We need the rear half of the cover round a robot thumb's drive unit; 30 a year. Datum is the thumb's knuckle: x across the thumb, y to its back, z toward its tip. The front half meets yours at x = 0; yours is the +x side. The drive unit reaches x = 13.5 plus low plugs, y = -15 to 30.2 and z = -82 to -15. Its carrier offers two M2 threads in the face x = 12.5, at y = -17, z = -36 and -62.

At the knuckle a round cap of 12.3 mm radius turns about the y axis, its front at y = -17. The finger above is 34 mm wide, swings 20 degrees each way and curls 90.

The whole thumb swings 90 degrees, toward -x, on a hinge through x = -6, y = -69.6, z = -48.8, leaning 35 degrees from z toward -y. The palm's side lies about 2 mm inside a line 27.5 to 36 mm from that axis; its front, over which the thumb swings, lies about 1 mm inside a line at 22 to 30 mm. Neither must be touched. Indoors; knocks only, no grip load.

The cover only has to take knocks, but it must follow a swinging hinge, a turning cap and a curling finger. At 30 a year I sinter it from PA12 powder and paint it. No tool has to open round those curves.

The wall is 1.8 mm. The free edge follows the palm's side as seen from the hinge, so the cover passes it through the whole swing. At the knuckle, half of a small wall cradles the cap from below with a 12.6 mm radius, 0.3 mm clear. The opening behind it is 15.2 mm to the side.

The finger can't use its whole range over this wall. Curled 90 degrees, its cheek hangs 12.6 mm below the knuckle, 16.8 mm to the side, and the wall's foot stands at 13.9 mm: they meet at 4.7 degrees of swing, not 20. Leaving the wall out wouldn't free it, as the cheek would then meet the drive unit itself at 11 degrees. So I ask the controller's programmer to hold the swing within 3 degrees whenever the finger is curled past 40; at 3 degrees the cheek passes the foot with 0.4 mm to spare. The limit must be set before the cover is fitted.

Two 6.4 mm posts reach in to the carrier's threads, with 2.2 mm holes for M2 screws and wider ways for their heads. Two more posts meet the front half: one takes a 1.6 mm tapping screw in a 1.25 mm pilot, the other passes a screw the opposite way. The top edge is rounded by 2.5 mm so that it doesn't catch.

The part in FreeCAD (millimetres):

```python
"""Thumb back."""

import math
import FreeCAD as App
import Part
from FreeCAD import Vector

THUMB_OUT, THUMB_SIDE, THUMB_Z, THUMB_LEAN = 85, 6, 118, 35
X = Vector(1, 0, 0)
Y = Vector(0, 1, 0)
BASE_HALF = 12.5
BASE_FACE = -15
TOP_PLATE = (-19.5, -15.5)
EAR_IN = -10.7
PILOT = 1.25
PLATE_T = 4
THUMB_WALL = 1.8
GAP = 0.3
CAP_R = 12.3
CAP_WALL = 1.2
LUG_FRONT, LUG_TOP, OPENING = -16.6, -7, (15.2, -15.3, 24.5)                            # the deck's opening: half width, front, back
BUNDLE_NOTCH = (5, 26.2)                                        # half width and back of the way for the knuckle's wires
LUG_FLARE = [(13.7, -22), (13.7, -14), (12.7, -12.8), (CAP_R, -11), (CAP_R, LUG_TOP)]  # x, z
LUG_SIDE = [(LUG_FRONT, LUG_TOP), (EAR_IN, LUG_TOP), (-7.4, -12.3), (-4.5, -13.9)]       # y, z; under the open finger's cheek at full spread
PLINTH_TOP, PLINTH_FOOT = [(LUG_FRONT, -16), (-11.5, -13.9), (-4.5, -13.9)], [(-4.5, -16.2), (-10, -17.2), (LUG_FRONT, -21)]
THUMB_ROWS = [(-124, -6, 6, 0, 16, 2.2, 2.2, 8), (-119, -14, 14, -12, 24, 2.3, 2.3, 6), (-108, -21, 21, -27, 31, 2.5, 2.5, 3), (-91, -25, 25, -42, 35.5, 2.7, 2.9, 0), (-70, -26, 26, -50, 36.5, 2.8, 3.2, -3),
              (-52, -25.5, 25.5, -48, 35.5, 2.8, 3.4, -3), (-40, -24.5, 24.5, -38, 35, 2.9, 3.6, -1), (-29, -23.5, 23.5, -27, 34, 3.3, 3.8, 1), (-16, -22.5, 22.5, -23, 32.5, 3.8, 4, 3), (-4, -21, 21, -22, 30, 4, 4, 3)]
THUMB_EDGE = [(31, 0), (28.5, 22), (27.5, 38), (28, 56), (33, 80), (35.3, 100), (36, 140)]  # what the cover keeps clear of: radius about the hinge, and height along it, where the knuckle lies at 118
THUMB_CLEAR = [(30, 1), (28.8, 16), (27.3, 28), (25, 45), (22.5, 75), (22, 139)]       # its free edge, from the pivot
THUMB_DECK = [(-60, -31), (-32, -24.5), (-19, -20), (-10, -14.5), (0, -12.5), (14, -11), (25, -8), (45, -9)]
THUMB_JOIN, THUMB_FIX_Z = [(29, -12.5, -1), (22, -94, 1)], (-36, -62)             # y, z and side of the screws between the halves; the screws into the carrier
THUMB_POST_R = 3.2                                                                  # round those screws
THUMB_BLEND = 2.5                                                                   # the edge of the thumb's deck
CLEARANCE = {1.6: 1.8, 2: 2.2, 2.5: 2.7, 3: 3.2, 4: 4.3}


def span(pair):
    return pair[1] - pair[0]


def block(x, y, z):
    return Part.makeBox(span(x), span(y), span(z), Vector(x[0], y[0], z[0]))


def barrel(r, x, y, z):
    """A cylinder along x."""
    return Part.makeCylinder(r, span(x), Vector(x[0], y, z), X)


def boss(d, y, x, z):
    return Part.makeCylinder(d / 2, span(y), Vector(x, y[0], z), Y)


THUMB_PLACE = App.Placement(Vector(-THUMB_OUT, THUMB_SIDE, THUMB_Z),
                            App.Rotation(Vector(0, 1, 0), -THUMB_LEAN) * App.Rotation(Vector(0, 0, 1), 90))  # the thumb's module on its carrier


def even(rows, count):
    """Rows at even steps, on curves that pass through the given ones and never overshoot them."""
    steps = [math.hypot(b[0] - a[0], max(abs(v - u) for u, v in zip(a[1:4], b[1:4]))) for a, b in zip(rows, rows[1:])]
    rates = [[(v - u) / h for u, v in zip(a, b)] for a, b, h in zip(rows, rows[1:], steps)]
    slopes = [rates[0], *([2 * p * q / (p + q) if p * q > 0 else 0 for p, q in zip(a, b)] for a, b in zip(rates, rates[1:])), rates[-1]]
    out = []
    for i in range(count):
        s, k = i * sum(steps) / (count - 1), 0
        while k < len(steps) - 1 and s > steps[k]:
            s, k = s - steps[k], k + 1
        t, h = s / steps[k], steps[k]
        out.append([(1 + 2 * t) * (1 - t) ** 2 * a + t * (1 - t) ** 2 * h * p + t * t * (3 - 2 * t) * b + t * t * (t - 1) * h * q
                    for a, b, p, q in zip(rows[k], rows[k + 1], slopes[k], slopes[k + 1])])
    return out


def even_spline(points, first, last):
    """A cubic spline with a knot at each point, one apart, and the given end derivatives."""
    n = len(points) - 1
    ratios, slopes = [0.0], [first]
    for i in range(1, n):
        ratios.append(1 / (4 - ratios[-1]))
        slopes.append(((points[i + 1] - points[i - 1]) * 3 - slopes[-1]) * ratios[-1])
    slopes.append(last)
    for i in range(n - 1, 0, -1):
        slopes[i] = slopes[i] - slopes[i + 1] * ratios[i]
    after = [p + m * (1 / 3) for p, m in zip(points, slopes)]
    before = [p - m * (1 / 3) for p, m in zip(points, slopes)]
    poles = [points[0], after[0], *(after[i] * 2 - before[i + 1] for i in range(1, n)), before[n], points[n]]
    curve = Part.BSplineCurve()
    curve.buildFromPolesMultsKnots(poles, [4] + [1] * (n - 1) + [4], [float(i) for i in range(n + 1)], False, 3)
    return curve.toShape()


def oval(z, x0, x1, front, back, n_front, n_back, widest):
    """A section of the cover: two half superellipses that meet on the widest line."""
    edges = []
    for high, n, way in ((front - widest, n_front, -1), (back - widest, n_back, 1)):
        turns = [k * math.pi / 200 for k in range(201)]
        fine = [Vector((x0 + x1) / 2 + way * (x1 - x0) / 2 * math.copysign(abs(math.cos(t)) ** (2 / n), math.cos(t)),
                       widest + high * (abs(math.sin(t)) ** (2 / n) if 0 < k < 200 else 0), z) for k, t in enumerate(turns)]
        run = [0.0]
        for a, b in zip(fine, fine[1:]):
            run.append(run[-1] + (b - a).Length)
        points = [fine[0]]
        for k in range(1, 14):
            s = run[-1] * k / 14
            i = sum(r <= s for r in run) - 1
            points.append(fine[i] + (fine[i + 1] - fine[i]) * ((s - run[i]) / (run[i + 1] - run[i])))
        points.append(fine[-1])
        edges.append(even_spline(points, Vector(0, way * run[-1] / 14, 0), Vector(0, -way * run[-1] / 14, 0)))
    return Part.Wire(edges)


def lofted(section, rows, count):
    return Part.makeLoft([section(*row) for row in even(rows, count)], True, False, False, 8)


def inset(rows, wall, first=0.0, last=0.0):
    """Rows for the surface that lies one wall further in; the end rows move by first and last."""
    slope = lambda k, i: (rows[min(k + 1, len(rows) - 1)][i] - rows[max(k - 1, 0)][i]) / (rows[min(k + 1, len(rows) - 1)][0] - rows[max(k - 1, 0)][0])
    return [(r[0] + first * (k == 0) + last * (k == len(rows) - 1), *(r[i] + wall * min(math.hypot(1, slope(k, i)), 1.8) * (1 if i % 2 else -1) for i in range(1, 5)), *r[5:])
            for k, r in enumerate(rows)]


def thumb_form(wall=0.0):
    return lofted(oval, inset(THUMB_ROWS, wall, wall, wall) if wall else THUMB_ROWS, 20)


def curved_face(points, corners):
    """A face between a spline and the straight lines that lead back to its start."""
    curve = Part.BSplineCurve()
    curve.interpolate(points)
    lines = Part.makePolygon([points[-1], *corners, points[0]])
    return Part.Face(Part.Wire([curve.toShape(), *lines.Edges]))


WIDE = (-40, 40)


def deck_outline(points, rise, floor):
    x = WIDE[0]
    return curved_face([Vector(x, y, z + rise) for y, z in points],
                       [Vector(x, points[-1][0], floor), Vector(x, points[0][0], floor)])


def polygon_face(points):
    return Part.Face(Part.makePolygon([*points, points[0]]))


def side_view(points, half=30):
    """An outline in y and z, drawn across the finger."""
    return polygon_face([Vector(-half, y, z) for y, z in points]).extrude(X * (2 * half))


def knuckle_opening():
    wide, front, back = OPENING
    return [block((-wide, wide), (front, back), (TOP_PLATE[0] - 4, 5)),
            block((-BUNDLE_NOTCH[0], BUNDLE_NOTCH[0]), (back, BUNDLE_NOTCH[1]), (TOP_PLATE[0], 5))]


def lug():
    """The wall in front of a knuckle, in which the cap turns; its sides run down into a plinth on the deck."""
    ceiling, front = TOP_PLATE[1] + 0.65, OPENING[1] - 0.01
    flare = [*LUG_FLARE, *[(-x, z) for x, z in LUG_FLARE[::-1]]]
    wall = polygon_face([Vector(x, LUG_FRONT, z) for x, z in flare]).extrude(Y * -LUG_FRONT)
    wall = wall.common(side_view([*LUG_SIDE, *PLINTH_FOOT]))
    wall = wall.fuse(side_view([*PLINTH_TOP, *PLINTH_FOOT], OPENING[0] + CAP_WALL)).removeSplitter()
    for tool in (block((CAP_WALL - CAP_R, CAP_R - CAP_WALL), (front, 0), (-30, 0)),
                 block((-BASE_HALF - 0.2, BASE_HALF + 0.2), (front, 0), (-30, ceiling)),
                 block((-OPENING[0] - 0.01, OPENING[0] + 0.01), (EAR_IN - 0.8, 0), (-30, ceiling)),
                 boss(2 * (CAP_R + GAP), (-20, 0), 0, 0)):
        wall = wall.cut(tool)
    return wall.removeSplitter()


def capped(wall):
    deck = deck_outline(THUMB_DECK, -wall, -140).extrude(X * span(WIDE))
    body = thumb_form(wall).common(deck).Solids[0]
    if not wall:
        top = max(body.Faces, key=lambda f: f.CenterOfMass.z)
        body = body.makeFillet(THUMB_BLEND, top.Edges)
    return body


def section(points, right):
    return curved_face([Vector(-r, 0, z) for r, z in points],
                       [Vector(right, 0, points[-1][1]), Vector(right, 0, points[0][1])])


def thumb_half():
    """The half of the thumb's hull on the +x side."""
    # where the palm is, seen from the swinging cover
    swept = section(THUMB_EDGE, 0).extrude(Y * 50)
    swept = swept.fuse(section(THUMB_CLEAR, 40).translated(Y * -49).extrude(Y * 98))

    posts = [barrel(THUMB_POST_R, WIDE, y, z) for y, z, _ in THUMB_JOIN]
    fix_y = BASE_FACE - PLATE_T / 2
    posts += [barrel(THUMB_POST_R, (BASE_HALF, 40), fix_y, z) for z in THUMB_FIX_Z]
    core = capped(THUMB_WALL / 2)

    hull = capped(0).cut(capped(THUMB_WALL))
    hull = hull.cut(swept.transformed(THUMB_PLACE.inverse().toMatrix()))
    for post in posts:
        hull = hull.fuse(post.common(core))
    for tool in knuckle_opening():
        hull = hull.cut(tool)
    hull = hull.fuse(lug())
    hull = hull.common(block((0, 60), (-100, 100), (-150, 50)))

    holes = []
    for z in THUMB_FIX_Z:
        seat = BASE_HALF + 2
        holes.append(barrel(CLEARANCE[2] / 2, (BASE_HALF, seat), fix_y, z))
        holes.append(barrel(CLEARANCE[2], (seat, seat + 25), fix_y, z))
    for y, z, side in THUMB_JOIN:
        if side > 0:
            holes.append(barrel(CLEARANCE[1.6] / 2, (0, 3), y, z))
            holes.append(barrel(CLEARANCE[1.6], (3, 28), y, z))
        else:
            holes.append(barrel(PILOT / 2, (0, 8), y, z))
    for hole in holes:
        hull = hull.cut(hole)
    return hull.removeSplitter()


result = thumb_half()
Part.show(result)
```
